Design the level floor between a robot's wheeled base and its upright body. Datum: axle centre, y to the rear.

- Below: four pillars, M8, at x ±120, y -100 and 72.
- Above: four 25 mm square posts at x ±117.5, y -62.5 and 30, held by M6 from below.
- Eight cover clips above, M4, at (0, -254), (±142, -228), (±211, -149), (±195, 147), (0, 207).
- A sensor plate below, M4 at (±50, -205). Its three M3 screw heads stand up at (±24, -191) and (0, -233).
- Cables pass in 25 mm bushings at (±90, -10).

The covers' inside is a rounded oblong, 510 wide, from y -277 to 232. A visitor leaning on the screen's corner presses one front post down with 770 N and pulls the rear post beside it up with 560 N. Warm air must rise past. 100 a year.

This is a flat part with many holes, so I cut it by laser from one sheet and tap the small threads. Aluminium 6061-T6 keeps the mass down and needs no coating indoors.

Thickness follows from the lean. With 770 N down and 560 N up, the front pillar reacts with about 460 N, 37.5 mm from the post: 17 N m. About 70 mm of width works there, less the 6.6 mm hole. At 4 mm thick that gives roughly 100 MPa, well under yield. At 3 mm it would be about 180, and the body would sway more.

The outline follows the covers with about 2 mm of clearance. Four round-ended openings let air through: 170 x 56 at front and rear, 130 x 56 at the sides. They lie clear of the strips between posts and pillars. The clips and the sensor plate get tapped M4 holes, and 7 mm holes clear the sensor's screw heads.

The model, in FreeCAD:

```python
"""Deck. x and y are measured from the axle centre; z = 0 is the deck's underside."""

import math

import FreeCAD as App
import Part
from FreeCAD import Vector

BODY = [
    (40, 269, -282, 256, 2.8), (80, 273, -290, 262, 2.8), (130, 273, -290, 262, 2.8), (200, 268, -288, 252, 2.8),
    (266, 257, -279, 234, 2.7), (330, 232, -258, 206, 2.6), (420, 190, -222, 163, 2.5), (500, 158, -189, 128, 2.5),
    (575, 146, -170, 110, 2.6), (700, 158, -174, 121, 2.7), (850, 173, -177, 141, 2.8), (1000, 182, -177, 157, 2.9),
    (1120, 178, -160, 157, 2.9), (1190, 149, -118, 134, 2.9), (1250, 103, -66, 93, 2.7), (1283, 74, -43, 71, 2.5)]
WALL = 3
SKIRT_SCREW_Z, SKIRT_SCREW_ANGLES, SKIRT_SCREW_RISE = 279, (-130, -58, -34, 0, 34, 58, 130, 180), 18
PAD_T = 2
DECK_Z = 258
DECK_T = 4
DECK_TOP = DECK_Z + DECK_T
LIDAR_Y = -205
LIDAR_BOLTS = 56
LIDAR_PLATE_BOLT_X = 50
PILLARS = [(x, y) for x in (-120, 120) for y in (-100, 72)]
GROMMETS = [(-90, -10), (90, -10)]
CLIP_T = 3
CLIP_FOOT = 20
POST_X, FRONT_Y, REAR_Y = 117.5, -62.5, 30
UP = Vector(0, 0, 1)
SIDES = (-1, 1)
CLEAR = {3: 3.4, 4: 4.5, 5: 5.5, 6: 6.6, 8: 9}  # clearance holes


def sin(degrees):
    return math.sin(math.radians(degrees))


def cos(degrees):
    return math.cos(math.radians(degrees))


def blend(rows, at):
    """The row at this place, on a curve through the rows that never overshoots them."""
    rates = [[(v - u) / (b[0] - a[0]) for u, v in zip(a, b)] for a, b in zip(rows, rows[1:])]
    slopes = [rates[0], *([2 * p * q / (p + q) if p * q > 0 else 0 for p, q in zip(a, b)] for a, b in zip(rates, rates[1:])), rates[-1]]
    k = sum(r[0] <= at for r in rows) - 1
    h = rows[k + 1][0] - rows[k][0]
    t = (at - rows[k][0]) / h
    return [(1 + 2 * t) * (1 - t) ** 2 * a + t * (1 - t) ** 2 * h * p + t * t * (3 - 2 * t) * b + t * t * (t - 1) * h * q
            for a, b, p, q in zip(rows[k], rows[k + 1], slopes[k], slopes[k + 1])]


def rim(row, angle):
    """The point of a row's outline at an angle from the front."""
    z, half, front, back, n = row
    r = (abs(sin(angle)) ** n + abs(cos(angle)) ** n) ** (-1 / n)
    return Vector(half * sin(angle) * r, (front if cos(angle) > 0 else -back) * cos(angle) * r, z)


def level_ring(z, angles, inset=0):
    """Points and outward normals of the skin at one height, for a skin that lies inset further in."""
    below, row, above = (blend(BODY, z + step) for step in (-0.5, 0, 0.5))
    normals = [(rim(row, a + 0.1) - rim(row, a - 0.1)).cross(rim(above, a) - rim(below, a)).normalize() for a in angles]
    return [(rim(row, a) - n * inset, n) for a, n in zip(angles, normals)]


def twelve_arcs(points):
    return Part.Face(Part.Wire([Part.Arc(*points[k:k + 3]).toShape() for k in range(0, 24, 2)]))


def plan_outline(z, inset):
    """The body's plan at one height."""
    return twelve_arcs([Vector(p.x, p.y, 0) for p, _ in level_ring(z, range(0, 361, 15), inset)])


def slot(x, y, length, width, rotation=0):
    """A cutter for a round-ended slot through the deck, centred at x, y."""
    r = width / 2
    c = length / 2 - r
    a, b, d, e = Vector(-c, -r, 0), Vector(c, -r, 0), Vector(c, r, 0), Vector(-c, r, 0)
    outline = Part.Wire([
        Part.LineSegment(a, b).toShape(),
        Part.Arc(b, Vector(c + r, 0, 0), d).toShape(),
        Part.LineSegment(d, e).toShape(),
        Part.Arc(e, Vector(-c - r, 0, 0), a).toShape()])
    cutter = Part.Face(outline).extrude(UP * (DECK_T + 2))
    cutter.Placement = App.Placement(Vector(x, y, -1), App.Rotation(UP, rotation))
    return cutter


def drill(places, diameter):
    """Cutters for holes through the deck at these places."""
    return [Part.makeCylinder(diameter / 2, DECK_T + 2, Vector(x, y, -1)) for x, y in places]


LIDAR_SCREWS = [(LIDAR_BOLTS / 2 * cos(a), LIDAR_BOLTS / 2 * sin(a)) for a in (30, 150, 270)]
SKIRT_SPOTS = level_ring(SKIRT_SCREW_Z, SKIRT_SCREW_ANGLES)


def standing(point, normal, along):
    """The x and y of a place on a cover's clip: so far outward from the screw at point."""
    out = Vector(normal.x, normal.y, 0).normalize()
    return point.x + along * out.x, point.y + along * out.y


CLIP_DEEP = WALL + PAD_T + CLIP_T / 2
SKIRT_TAB = (-CLIP_DEEP * cos(SKIRT_SCREW_RISE), SKIRT_SCREW_Z - DECK_TOP - CLIP_DEEP * sin(SKIRT_SCREW_RISE))
SKIRT_CLIP_FOOT = SKIRT_TAB[0] + (SKIRT_TAB[1] - CLIP_T / 2) * sin(SKIRT_SCREW_RISE) / cos(SKIRT_SCREW_RISE) - CLIP_FOOT

deck = plan_outline(DECK_TOP, WALL + 2).extrude(UP * DECK_T)
cutters = [slot(x, y, 170, 56) for x, y in ((0, 140), (0, -125))]  # these let air up from the base
cutters += [slot(s * 185, 0, 130, 56, rotation=90) for s in SIDES]
cutters += drill(PILLARS, CLEAR[8])
cutters += drill(GROMMETS, 25)
cutters += drill([(s * POST_X, y) for s in SIDES for y in (FRONT_Y, REAR_Y)], CLEAR[6])
cutters += drill([(x, y + LIDAR_Y) for x, y in LIDAR_SCREWS], 7)  # room for the heads of the lidar's screws
cutters += drill([(s * LIDAR_PLATE_BOLT_X, LIDAR_Y) for s in SIDES], 4)
cutters += drill([standing(point, normal, SKIRT_CLIP_FOOT) for point, normal in SKIRT_SPOTS], 4)

result = deck.cut(cutters)
Part.show(result)
```
